This piece is the fixed inner length of a drone's rotor arm, between the body and the folding joint. Positions run outward from its inner end.

The body socket, bore 40.1 mm, covers 0 to 68 mm. The joint's sleeve, also 40.1 mm, covers 132 to 181 mm, where it has its end stop. Both sleeves are 1.95 mm thick and drilled for 4 mm blind rivets that grip 3.5 mm: at 50 and 158 mm on both sides, and at 38, 59, 140 and 171 mm on top. An antenna clamp sits round 103 to 131 mm; the antenna's lead enters at 117 mm, on one side, through a 9 mm hole. Two 5 mm power leads and two signal leads run inside.

At peak, the rotor lifts with 183 N, 747 mm from the inner end. Outdoor use, in rain. Two per aircraft, 300 a year.

The sleeves set the outside at 40 mm, so the open choices are wall and material. The rivets grip 3.5 mm and the sleeve takes 1.95 of it, which leaves 1.5 mm for the tube. That gives a 37 mm bore, ample for the leads.

The worst section is the top rivet hole at 59 mm: 183 N × 688 mm = 126 N m. With the hole taken out, the section modulus is 1,569 mm³, so the stress is 80 MPa. Drawn 6061-T6 yields near 275 MPa, and it takes rivets and clamps without inserts.

The tube is bought ground outside to h9 (39.94 to 40 mm), as plain drawn tube can come too large for the 40.1 mm bores. It is sawn to 181 mm and drilled in a jig, which keeps both rivet patterns in line. The antenna's hole goes through one wall only, at the side, where bending stress is close to zero. Anodising protects it.

CAD program (FreeCAD, mm):

```python
"""Side stub tube."""

import FreeCAD as App
import Part
from FreeCAD import Vector
from math import cos, radians, sin

ROOT_R = 227
SEAM_R = 413
RIVET_HOLE = 4.1
TUBE_D, TUBE_WALL = 40, 1.5
SLEEVE_D = 44
ROOT_SEAT = -24
INNER_SEAT = -29
ROOT_RIVETS = [(26, 90), (26, -90), (14, 0), (35, 0)]
INNER_RIVETS = [(-52, 90), (-52, -90), (-39, 0), (-70, 0)]
STUB_FROM, STUB_TO = ROOT_R + ROOT_SEAT, SEAM_R + INNER_SEAT
ANTENNA_R = 320
X, Y = Vector(1, 0, 0), Vector(0, 1, 0)


def round_tube(angle):
    """The way out from a tube that lies along x, from its top."""
    return Vector(0, sin(radians(angle)), cos(radians(angle)))


def rod(d, at, along, length):
    return Part.makeCylinder(d / 2, length, at, along)


def rivet_holes(rivets, shift=0):
    holes = []
    for x, angle in rivets:
        out = round_tube(angle)
        holes.append(rod(RIVET_HOLE, Vector(x + shift, 0, 0) + out * (SLEEVE_D / 2 + 1), out * -1, 6))
    return holes


antenna = True

tube = rod(TUBE_D, Vector(0, 0, 0), X, STUB_TO - STUB_FROM)
tube = tube.cut(rod(TUBE_D - 2 * TUBE_WALL, Vector(0, 0, 0), X, STUB_TO - STUB_FROM))
tube = tube.cut(rivet_holes(ROOT_RIVETS, ROOT_R - STUB_FROM))
tube = tube.cut(rivet_holes(INNER_RIVETS, SEAM_R - STUB_FROM))
if antenna:
    tube = tube.cut(rod(9, Vector(ANTENNA_R - STUB_FROM, 0, 0), Y, TUBE_D))  # for the antenna's lead

result = tube
Part.show(result)
```
